- Purpose: a robot's suction cup for moulded housings and thin, flexible lids. A lid must not close the air bore when it is sucked up into the cup.
- Load: 0.75 kg at 60 kPa below ambient, drawn up 7 mm by the cup.
- Landing: a flat spot 31 mm across, sloping up to 10 degrees.
- Mounting: by hand on an adapter. From its flat shoulder (datum) down, on one axis: stem 11.5 mm in diameter, 0 to 5.5 mm; head 14.5 mm in diameter, 5.5 to 8.5 mm, square at the back; 2.5 mm air bore through both.
- Retention: a part stuck in the mould comes off the cup before the cup comes off the adapter.
- Space: 30 mm in diameter, 27 mm below the datum.
- Conditions: up to 60 °C, oily.
- Quantity: 100,000 a year.

Thin lids decide the inside. Three curved pads, 2.4 mm wide and 2.5 mm high, stand round the 5 mm throat and stop the lid 9 mm above the free lip. The gaps between them are 2.2 mm wide and pass 3 x 2.2 x 2.5 = 16.5 mm², over three times the area of the adapter's bore.

For the lift, a 15.4 mm waist bore gives 186 mm² x 0.06 MPa = 11.2 N against a load of 7.4 N. The cones, 1.1 and 0.9 mm thick, fold with what is left. The fold is 27 mm across and has a flat band on its crest.

A 10.5 mm collar stretches 9.5% over the stem and closes behind the head. Its sloped back is squeezed by the head, which keeps the neck face on the shoulder.

Nitrile resists the oil, and compression moulding forms pads, collar and lip in one piece.

The part in CadQuery (millimetres):

```python
"""Cup 25."""

from math import cos, radians, sin, tan
import cadquery as cq

LIP_EDGE = 0.5  # thickness of the lip at its rim
LIP_WALL = 0.85  # just inside the flat ring that meets the work first; a thinner lip would not fill
NECK_EDGE_R = 0.5
BORE_R = 0.5  # every edge of the bore; at the mouth it leads the adapter in
CEILING_R = 0.8
COLLAR_SLOPE = 15  # back of the socket's collar: it catches the adapter's head, yet rides over the mould's pin
POCKET_R = 1  # where that slope meets the pocket's wall
PAD_COUNT = 3
PAD_WIDTH = 2.4
PAD_START = 150
PAD_ARC = 55
PAD_HEIGHT = 2.5  # they end the stroke, and are taller than the ring of the waist so that it isn't crushed
PAD_R = 0.6


class Socket:
    """The neck's bore: a collar that stretches over the adapter's stem, and behind it a pocket for the head."""
    mouth_d = 10.5
    collar_length = 5.5
    pocket_d = 14.5
    depth = 8.5  # from the neck face to the pocket's floor


class Cup:
    """One size of cup. Its axis is z, every z is a height above the lip, and angles rise from the lip's plane."""
    nominal = 25  # the diameter that it is sold and rated by
    height = 24
    neck_d = 22
    neck_length = 9.5
    groove_r = 1  # root of the upper cone
    upper_angle = 37
    fold_d = 27
    fold_z = 7.3
    fold_r = 0.8
    lower_angle = 28
    waist_r = 0.8
    waist_bore = 15.4
    lip_d = 26.8
    lip_angle = 29  # back of the lip
    seal_angle = 27  # sealing face: flatter, so that the lip thins toward its rim
    socket = Socket
    throat_d = 5  # from the socket into the chamber
    upper_wall = 1.1
    lower_wall = 0.9
    chamber_r = 1.8  # inside the fold, where the wall is the bellows' hinge
    stroke = 9  # from free height to drawn flat by the rated vacuum, with no load
    ceiling_z = 11.5
    fold_band = 1.6  # flat on the fold's crest
    shoulder_angle = 42
    shoulder_r = 1
    pad_circle_d = 8.6


def cone(r, z, angle, offset=0):
    """A face of the wall's section: a line through (r, z) at an angle, moved to its left by offset."""
    a = radians(angle)
    return cq.Vector(r - offset * sin(a), z + offset * cos(a)), cq.Vector(cos(a), sin(a))


def cylinder(d):
    return cone(d / 2, 0, 90)


def flat(z):
    return cone(0, z, 0)


def corner(first, second):
    """Where two faces meet: x is the radius, y the height."""
    (p, u), (q, v) = first, second
    return p + u * ((q - p).cross(v).z / u.cross(v).z)


def lip_back(c):
    return cone(c.lip_d / 2, LIP_EDGE, -c.lip_angle)


def lower_cone(c, depth=0):
    return cone(c.fold_d / 2 - c.fold_r, c.fold_z - c.fold_band / 2, c.lower_angle, depth - c.fold_r)


def upper_cone(c, depth=0):
    return cone(c.fold_d / 2 - c.fold_r, c.fold_z + c.fold_band / 2, -c.upper_angle, c.fold_r - depth)


def outside(c):
    """Faces from the lip's rim up to the neck, each with the radius that blends it into the next."""
    return [
        (cylinder(c.lip_d), 0),
        (lip_back(c), c.waist_r),
        (lower_cone(c), c.fold_r),
        (cylinder(c.fold_d), c.fold_r),
        (upper_cone(c), c.groove_r),
        (cone(c.neck_d / 2, c.height - c.neck_length, c.shoulder_angle), c.shoulder_r),
        (cylinder(c.neck_d), NECK_EDGE_R),
    ]


def inside(c):
    """Faces from the neck face down the stepped bore, round the chamber and out along the sealing face."""
    land = (LIP_WALL - LIP_EDGE * cos(radians(c.lip_angle))) / sin(radians(c.lip_angle))
    s = c.socket
    return [
        (flat(c.height), BORE_R),
        (cylinder(s.mouth_d), BORE_R),
        (cone(s.mouth_d / 2, c.height - s.collar_length, -COLLAR_SLOPE), POCKET_R),
        (cylinder(s.pocket_d), BORE_R),
        (flat(c.height - s.depth), BORE_R),
        (cylinder(c.throat_d), BORE_R),
        (flat(c.ceiling_z), CEILING_R),
        (upper_cone(c, c.upper_wall), c.chamber_r),
        (lower_cone(c, c.lower_wall), BORE_R),
        (cylinder(c.waist_bore), BORE_R),
        (cone(c.lip_d / 2 - land, 0, -c.seal_angle), 0),
        (flat(0), 0),
    ]


def section(corners, radii):
    """The closed outline through the corners, each rounded by its radius; the first one is sharp."""
    outline = cq.Workplane("XZ").moveTo(corners[0].x, corners[0].y)
    for before, p, after, r in zip(corners, corners[1:], corners[2:] + corners[:1], radii[1:]):
        if not r:
            outline = outline.lineTo(p.x, p.y)
            continue
        u, v = (before - p).normalized(), (after - p).normalized()
        half = u.getAngle(v) / 2
        start, end = p + u * (r / tan(half)), p + v * (r / tan(half))
        middle = p + (u + v).normalized() * (r / sin(half) - r)
        outline = outline.lineTo(start.x, start.y).threePointArc((middle.x, middle.y), (end.x, end.y))
    return outline.close()


def polar(r, angle):
    return r * cos(radians(angle)), r * sin(radians(angle))


c = Cup

faces, radii = zip(*outside(c), *inside(c))
corners = [corner(face, following) for face, following in zip(faces, faces[1:] + faces[:1])]
cup = section(corners, radii).revolve(360, (0, 0), (0, 1))

inner_r = (c.pad_circle_d - PAD_WIDTH) / 2
outer_r = (c.pad_circle_d + PAD_WIDTH) / 2
pad_middle = PAD_START + PAD_ARC / 2
pad_end = PAD_START + PAD_ARC
pad = (
    cq.Workplane("XY", origin=(0, 0, c.ceiling_z))
    .moveTo(*polar(outer_r, PAD_START))
    .threePointArc(polar(outer_r, pad_middle), polar(outer_r, pad_end))
    .tangentArcPoint(polar(inner_r, pad_end), relative=False)
    .threePointArc(polar(inner_r, pad_middle), polar(inner_r, PAD_START))
    .tangentArcPoint(polar(outer_r, PAD_START), relative=False)
    .close()
    .extrude(-PAD_HEIGHT)
    .faces("<Z").edges().fillet(PAD_R)
)
for i in range(PAD_COUNT):
    cup = cup.union(pad.rotate((0, 0, 0), (0, 0, 1), i * 360 / PAD_COUNT))

result = cup
```
